Hoses for optional attachments will hang at the middle of a lift mast, just in front of its cap. The carriage runs up past them, and its hose guide must never catch one. Please design the guard.

Take the cap's front edge as y = 0 and its underside as z = 0. The cap is 50 mm thick, and its edge is straight for 200 mm each side of the centreline. The bundle is 100 wide and 60 deep. It needs cover from 400 below to 150 above, and leaves toward the rear near both ends. The carriage's nearest part passes at y = 86.

There is no load except knocks and the whip of the hoses. The air is hot and dusty. One per vehicle, twelve a year.

The guard has to be a smooth front with closed sides and an open back. A U of 4 mm S235 does that with two bends and no joints. It is laser-cut flat and bent at an inner radius of 4 mm.

Outside it is 122 wide and 79 deep. That leaves 114 × 75 inside for the 100 × 60 bundle, and 7 mm to the passing carriage. It runs from 418 below the cap's underside to 152 above it.

The rear edges of both sides butt on the cap's front edge and are welded there over its 50 mm. The lower end hangs free, so the U section has to keep it stiff.

At both ends the sides are cut back on a slant, from 79 mm to 37 mm deep: over the last 175 mm below and 98 mm above. The hoses can then bend away to the rear without lying on a square corner. The upper slant starts 4 mm above the cap, clear of the weld.

The part in CadQuery (millimetres):

```python
"""Hose guard. Here the cap's front edge lies at y = 936, and its underside at z = 2258."""

import cadquery as cq

GUARD_Y, GUARD_FRONT, GUARD_HALF, GUARD_Z = 936, 1015, 61, (1840, 2015, 2312, 2410)
THICK, INNER_RADIUS = 4, 4


def rounded_block(half, front, radius):
    """A full-height block from GUARD_Y to front, with its two front uprights rounded."""
    return (
        cq.Workplane("XY", origin=(0, GUARD_Y, low))
        .box(2 * half, front - GUARD_Y, top - low, centered=(True, False, False))
        .edges("|Z and >Y")
        .fillet(radius)
    )


low, knee, shoulder, top = GUARD_Z

# Bent sheet, open towards -y
part = rounded_block(GUARD_HALF, GUARD_FRONT, INNER_RADIUS + THICK).cut(
    rounded_block(GUARD_HALF - THICK, GUARD_FRONT - THICK, INNER_RADIUS)
)

# Slanted ends of the side flanges
slants = (
    cq.Workplane("YZ")
    .polyline([(GUARD_Y, low), (GUARD_Y + 42, low), (GUARD_Y, knee)])
    .close()
    .polyline([(GUARD_Y, top), (GUARD_Y + 42, top), (GUARD_Y, shoulder)])
    .close()
    .extrude(GUARD_HALF, both=True)
)

result = part.cut(slants)
```
